This plate closes the top of a drone's hub and carries its electronics. Datum: hub centre, x forward, y left, in mm.

In all four quadrants, M3 screws pass at (16, 42) and (16, 97) for arm clamps, (75, 19) for spacers, (95.4, 30.8) and (98.4, 25.6) for arm clips, (25, 25) for the circuit board, and (24.4, 87.7) for posts that stop the folded arms. Arms pivot at (36.4, 21) on 5.95 mm bushes with 2.1 mm between lug and flange. Cable ties, 2.5 x 1 mm, go through at (11, 51).

Single places, also M3: canopy post at (-78, 0), socket panel at (93, ±10), and front canopy posts at (78, ±54). Under these last two less than 1 mm is free when a clip's jaw opens.

Leads rise within 24 mm of the centre. Each arm brings up to 9.6 N m of bending into the hub. Outdoor use, dry; 25 a year.

All the interfaces lie in one plane, so this is a laser-cut sheet of aluminium 6061-T6. It is 2 mm thick, so that the bushes, which leave 2.1 mm, turn freely in it; their 6 mm holes are finished in a jig.

A screw head of 1.65 mm under the front canopy posts would foul the clip's jaw. There I use 3 mm holes for clinched studs, whose heads lie flush in the underside. All other M3 places, and those of the cable ties, are plain 3.4 mm holes.

The leads need 24 mm of radius. A 54 mm hole gives 27 mm, less 1 mm for a rubber trim that keeps the cut edge off their insulation.

The outline is 208 mm each way. It reaches the outer clamps and clips, and is cut back between them to save weight. Four windows match the gaps between the arms, and a 14 x 5 mm slot lies between the bolts of each outer clamp.

CAD program (CadQuery, mm):

```python
"""Top plate."""

import math
import cadquery as cq

M3, M3_CLEAR = 3, 3.4
ROTORS = {1: (270, -1, 2), 2: (90, 1, 34), 3: (30, -1, 61), 4: (210, 1, 140), 5: (330, 1, 113), 6: (150, -1, 26)}
FOLDING = {3: 1, 4: 1, 5: -1, 6: -1}  # the way each of the other arms folds, toward its side arm
FOLD_ANGLE = 57
TUBE_D = 25
PLATE_T = 2
PLATE_END = [(99, 20, 3), (104, 25, 2), (104, 35, 3), (88, 58, 5)]
TOP_OUTLINE = [*PLATE_END, (62, 76, 5), (38, 89, 4), (28, 104, 4)]
CENTRE_HOLE_D = 54
SIDE_WINDOW = [(39, 54, 2), (54, 65, 2), (33, 79, 2), (24, 73, 2)]
RIM_SLOT_L, RIM_SLOT_W = 14, 5  # in the top plate, between the outer clamp's bolts
CLAMP_BOLTS = 32
CLAMP_RS = (42, 97)
PIVOT_R, SPACER_D = 42, 6
BUSH_HOLE = 6
STOP_REACH = 66  # from the pivot to the post that stops the folded arm
CLIP_R = 98
CLIP_SCREWS = (21, 27)
TIE_T = 1
REAR_POST = (-78, 0)
FRONT_POST = (78, 54)
BOX_SCREWS = (75, 19)
STACK = 50  # square of M3 screws through the board and the lower damper plate
HARNESS_TIE_Y = 51
HARNESS_W = 21
PANEL_X = 93
PANEL_SCREW_Y = 10


def turned(x, y, angle):
    """The point (x, y) turned anticlockwise about the origin."""
    c, s = math.cos(math.radians(angle)), math.sin(math.radians(angle))
    return x * c - y * s, x * s + y * c


def fourfold(x, y):
    return [(x, y), (-x, y), (-x, -y), (x, -y)]


def both_sides(half):
    """Corners on the +y side, completed by their mirror images."""
    return [*half, *[(x, -y, r) for x, y, r in reversed(half)]]


def all_round(quarter):
    return both_sides([*quarter, *[(-x, y, r) for x, y, r in reversed(quarter)]])


def outline(corners):
    """A plate through corners (x, y, radius), each rounded by its radius."""
    body = cq.Workplane("XY").polyline([(x, y) for x, y, _ in corners]).close().extrude(PLATE_T)
    for x, y, radius in corners:
        if radius:
            body = body.edges(cq.selectors.NearestToPointSelector((x, y, PLATE_T / 2))).fillet(radius)
    return body


PIVOTS = fourfold(*turned(PIVOT_R, 0, 30))
STOPS = fourfold(*(a + b for a, b in zip(PIVOTS[0], turned(STOP_REACH, (TUBE_D + SPACER_D) / 2, 30 + FOLD_ANGLE))))
BOX_POSTS = fourfold(*BOX_SCREWS)
CLIP_HOLES = [turned(CLIP_R, -sense * y, ROTORS[n][0]) for n, sense in FOLDING.items() for y in CLIP_SCREWS]
CLAMP_HOLES = [p for r in CLAMP_RS for p in fourfold(CLAMP_BOLTS / 2, r)]
STACK_HOLES = fourfold(STACK / 2, STACK / 2)
FRONT_POSTS = [FRONT_POST, (FRONT_POST[0], -FRONT_POST[1])]
PANEL_HOLES = [(PANEL_X, side * PANEL_SCREW_Y) for side in (1, -1)]
HARNESS_TIE_HOLES = fourfold((HARNESS_W + TIE_T) / 2, HARNESS_TIE_Y)
CLEAR_HOLES = [
    *BOX_POSTS,
    *CLIP_HOLES,
    *CLAMP_HOLES,
    *STACK_HOLES,
    REAR_POST,
    *STOPS,
    *PANEL_HOLES,
    *HARNESS_TIE_HOLES,
]

plate = outline(all_round(TOP_OUTLINE))
for sx, sy in fourfold(1, 1):
    plate = plate.cut(outline([(sx * x, sy * y, r) for x, y, r in SIDE_WINDOW]))

result = (
    plate.faces(">Z")
    .workplane(origin=(0, 0, PLATE_T))
    .pushPoints([(0, 0)])
    .hole(CENTRE_HOLE_D)
    .pushPoints(CLEAR_HOLES)
    .hole(M3_CLEAR)
    .pushPoints(FRONT_POSTS)
    .hole(M3)
    .pushPoints(PIVOTS)
    .hole(BUSH_HOLE)
    .pushPoints([(0, CLAMP_RS[1]), (0, -CLAMP_RS[1])])
    .slot2D(RIM_SLOT_L, RIM_SLOT_W)
    .cutBlind(-PLATE_T)
)
```
